A small gearmotor drives the robot's intake roller by a toothed belt, and it has to stand higher than the wall it is fixed to. Please design what joins the two. We build one robot a year.

Sizes are in mm: x from the robot's middle, negative to the left, and z from the floor. The wall is 3 thick sheet, ends at z 308 and has two 5.5 holes at x -199 and -168, z 284. The gearmotor stands behind it, 38 square, axis along x at z 331.3, output face at x -145. Its flat side has M4 threads 10 and 47 back from that face, 9.5 above and below the axis.

The belt, at x -128 on the gearmotor's 22-tooth pulley of 5 pitch, pulls down and slightly rearward with up to 330 N, all of it in the rear run. It needs 3 of adjustment each way. Use is indoors, in short matches.

Wall and gearbox side are parallel, so one flat plate between them does the job without a bend. It is 63 × 80, cut by laser from 3 mm 5052-H32.

The belt's pull acts 20.5 behind the plate's middle and tips the motor rearward. The plate tips away from the wall, so the wall's top edge does not support it, and the bending is greatest at the screws, z 284. With the rearward part of the pull, 80 N at 47.3 above the screws, that is 10.3 N m there. The gearmotor's own torque, 330 N at the pulley's radius of 17.5, tips it the same way and adds 5.8 N m. The two slots leave 52 × 3, which gives about 206 MPa at 16.1 N m. The alloy may yield at 160, so as drawn the plate can stay bent after the roller jams. It must be cut from 3 mm S355 steel instead, zinc-plated, which yields at 355; its shape and screws stay as they are.

The two wall holes become upright slots, 5.5 wide with 3 of travel each way. The whole motor slides to tension the belt and is then clamped. Friction has to hold up to 750 N at the nearer screw. Below the slots 6 mm of metal remains. The gearbox holes are plain 4.5 ones, because all the adjustment is at the wall.

CAD program (FreeCAD, mm):

```python
"""Roller motor bracket. x is the robot's x, y is the height above the floor, and the thickness runs forward from the gearbox's side."""

import math
import FreeCAD as App
import Part
from FreeCAD import Vector

SHEET = 3
CLEAR = {3: 3.4, 4: 4.5, 5: 5.5, 6: 6.6, 8: 9}  # clearance holes
TAKE_UP = 3
FRAME_Y = 480
WALL_Y = SHEET - FRAME_Y
LEFT_WALL_BOLTS = ((-199, 284), (-168, 284))
PITCH = 5
SMALL_TEETH = 22
BLOCK = 38
SHORT_BOX = 57
BLOCK_HOLE_IN = 10
BLOCK_HOLE_ACROSS = 19
ROLLER_Y = -440
ROLLER_Z = 218
ROLLER_TEETH, ROLLER_BELT, ROLLER_MOTOR_X = 38, 76, -145


def polar(radius, angle, centre=(0, 0)):
    return centre[0] + radius * math.cos(math.radians(angle)), centre[1] + radius * math.sin(math.radians(angle))


def either(middle, apart):
    return middle - apart / 2, middle + apart / 2


def pitch_radius(teeth):
    return teeth * PITCH / (2 * math.pi)


def centres(r1, r2, round1, round2, length):
    """Distance between the axes of a loop of that length on two wheels with these radii and circumferences."""
    c = length / 2
    for _ in range(40):
        a = math.asin((r1 - r2) / c)
        c += (length - 2 * c * math.cos(a) - round1 * (0.5 + a / math.pi) - round2 * (0.5 - a / math.pi)) / 2
    return c


def belt_centres(teeth1, teeth2, belt):
    return centres(pitch_radius(teeth1), pitch_radius(teeth2), teeth1 * PITCH, teeth2 * PITCH, belt * PITCH)


def above_roller(distance, bracket):
    """The axis of a gearmotor behind the front wall, on a bracket so thick."""
    y = WALL_Y + bracket + BLOCK / 2
    return y, ROLLER_Z + math.sqrt(distance**2 - (y - ROLLER_Y) ** 2)


def block_holes(box):
    """Tapped holes in a gearmotor's side: back from its face, and across."""
    return [(back, across) for back in (BLOCK_HOLE_IN, box - BLOCK_HOLE_IN) for across in either(0, BLOCK_HOLE_ACROSS)]


ROLLER_MOTOR = above_roller(belt_centres(ROLLER_TEETH, SMALL_TEETH, ROLLER_BELT), SHEET)


def panel(low, high, radius):
    """A rectangular plate between two corners, with rounded corners."""
    plate = Part.makeBox(high[0] - low[0], high[1] - low[1], SHEET, Vector(low[0], low[1], 0))
    return plate.makeFillet(radius, [e for e in plate.Edges if e.BoundBox.ZLength > SHEET / 2])


def holes(diameter, centres):
    """Round holes."""
    return [Part.makeCylinder(diameter / 2, SHEET, Vector(x, y, 0)) for x, y in centres]


def slots(width, centres, angle, back, on):
    """Slots that reach so far back and on from each centre, along that angle."""
    side = Vector(*polar(width / 2, angle + 90), 0)
    tip = Vector(*polar(width / 2, angle), 0)
    cutters = []
    for at in centres:
        a = Vector(*polar(-back, angle, at), 0)
        b = Vector(*polar(on, angle, at), 0)
        wire = Part.Wire([
            Part.LineSegment(a - side, b - side).toShape(),
            Part.Arc(b - side, b + tip, b + side).toShape(),
            Part.LineSegment(b + side, a + side).toShape(),
            Part.Arc(a + side, a - tip, a - side).toShape(),
        ])
        cutters.append(Part.Face(wire).extrude(Vector(0, 0, SHEET)))
    return cutters


bracket = panel((ROLLER_MOTOR_X - SHORT_BOX - 6, 272), (ROLLER_MOTOR_X, ROLLER_MOTOR[1] + 21), 2)
bracket = bracket.cut(
    holes(CLEAR[4], [(ROLLER_MOTOR_X - back, ROLLER_MOTOR[1] + across) for back, across in block_holes(SHORT_BOX)])
    + slots(CLEAR[5], LEFT_WALL_BOLTS, 90, TAKE_UP, TAKE_UP)
)

result = bracket
Part.show(result)
```
